Please design the nut that locks a regulator's adjusting screw. A pulsing pump must not be able to turn the screw once it is set.

The screw is M14 × 2 brass and rises through the top of a brass body. The body's top face, Z 0, is flat from the thread out to 17.6 mm, and the nut tightens onto it. With the screw fully down, its full thread reaches only to Z 5.1, and the nut must stay within that. The nut may be up to 25 mm across its corners, centred on the screw; above the body's top face the space round it is open for the spanner.

The fitter or user tightens it to 5 N m with an ordinary spanner, and slackens it for each new setting. It lives in wet surroundings. We need 20,000 a year.

A standard thin M14 nut is 7 mm high, more than the 5.1 mm of full thread on offer, so I make a thinner one. I use 17 mm hexagon bar: a standard spanner size and 19.6 mm over the corners, inside the 25 mm allowed. The cost is a thin wall, 1.5 mm outside the thread at the flats.

The height is 3.5 mm, which stays on full thread with the screw fully down. At 5 N m the clamping force is about 5 / (0.2 × 0.014) = 1,790 N. Counting only half the thread's cylinder as metal, π × 11.8 × 3.5 / 2 = 65 mm², the shear is 28 MPa, which brass takes easily.

C360 brass suits the wet and taps cleanly. Each nut is a sawn slice of bar, drilled, tapped and faced on both sides so that it bears squarely. Both faces are chamfered to 16.8 mm, inside the body's flat, so the nut fits either way up.

The part in CadQuery (millimetres):

```python
"""Lock nut."""

from math import cos, radians, tan
import cadquery as cq

SCREW_D = 14
NUT_AF, NUT_H, NUT_FACE_D, NUT_CONE = 17, 3.5, 16.8, 150


def rise(d0, d1, angle):
    """Length of a cone of that included angle between two diameters."""
    return (d1 - d0) / 2 / tan(radians(angle / 2))


# thread, and the chamfers on the corners
drop = rise(NUT_FACE_D, 2 * SCREW_D, NUT_CONE)
turned = (
    cq.Workplane("XZ")
    .polyline([
        (SCREW_D / 2, 0), (NUT_FACE_D / 2, 0), (SCREW_D, drop), (SCREW_D, NUT_H - drop),
        (NUT_FACE_D / 2, NUT_H), (SCREW_D / 2, NUT_H),
    ])
    .close()
    .revolve(360, (0, 0, 0), (0, 1, 0))
)

nut = (
    cq.Workplane("XY")
    .polygon(6, NUT_AF / cos(radians(30)))
    .extrude(NUT_H)
    .intersect(turned)
)

result = nut
```
